Customers clamp their camera gimbals to a pair of round rails under our drone, and their clamps are made for 12 mm. Design the rail.

Positions are along the rail from the craft's centre. Rubber rings with an 11.8 mm bore hold it at ±34 mm, and it is pushed through them at assembly. The landing gear is threaded on at each end, filling 71 to 89 mm, in bores of 12.2 mm. An M2.5 screw comes in level from the side at ±76 mm and reaches 1.7 mm into the rail, to lock the gear.

In a hard landing each leg pushes up with 100 N at 85 mm. Leave at least 40 mm of free rail ahead of the front leg and 20 mm behind the rear one. Weight counts. 10,000 a year.

The outside is fixed at 12 mm, so the choices are material, bore and length. I take phenolic laminate tube, lighter than aluminium and cheap to saw from stock.

The landing bends it most between the rings, with 100 N × 51 mm = 5.1 N m. An 8 mm bore leaves 136 mm³ of section modulus, so the stress is 38 MPa. The tube keeps 80% of a solid bar's strength at 56% of its weight.

The length is 250 mm, set 9 mm toward the nose. That gives 45 mm of free rail in front and 27 mm behind.

Two 2.7 mm cross holes take the lock screws. They lie level, through the middle of the section, where upward bending stresses it least. Because the rail is set forward, they are 85 and 67 mm from its middle. Each end has a 0.6 mm chamfer, so it enters the tighter rubber rings without cutting them.

The model, in CadQuery:

```python
"""Gimbal rail. z = 0 is its middle, 9 mm ahead of the craft's centre; +z points to the tail, and x is level."""

import cadquery as cq

M25_CLEAR = 2.7
RAIL_D, RAIL_BORE, RAIL_L = 12, 8, 250  # 12 mm gimbal rails on 60 mm centres
RAIL_AHEAD = 9
RAIL_CHAMFER = 0.6  # leads the rail into its rubber rings
LEG_Y, LEG_T = 85, 8
CROSS_HUB = 10
CROSS_Y = LEG_Y - LEG_T / 2
LOCK_Y = CROSS_Y - CROSS_HUB / 2

rail = (
    cq.Workplane("XY")
    .circle(RAIL_D / 2)
    .circle(RAIL_BORE / 2)
    .extrude(RAIL_L / 2, both=True)
    .edges("%CIRCLE")
    .edges(cq.selectors.RadiusNthSelector(-1))
    .chamfer(RAIL_CHAMFER)
)

# for the lock screws
lock_holes = (
    cq.Workplane("YZ")
    .pushPoints([(0, RAIL_AHEAD + sy * LOCK_Y) for sy in (1, -1)])
    .circle(M25_CLEAR / 2)
    .extrude(RAIL_D, both=True)
)

result = rail.cut(lock_holes)
```
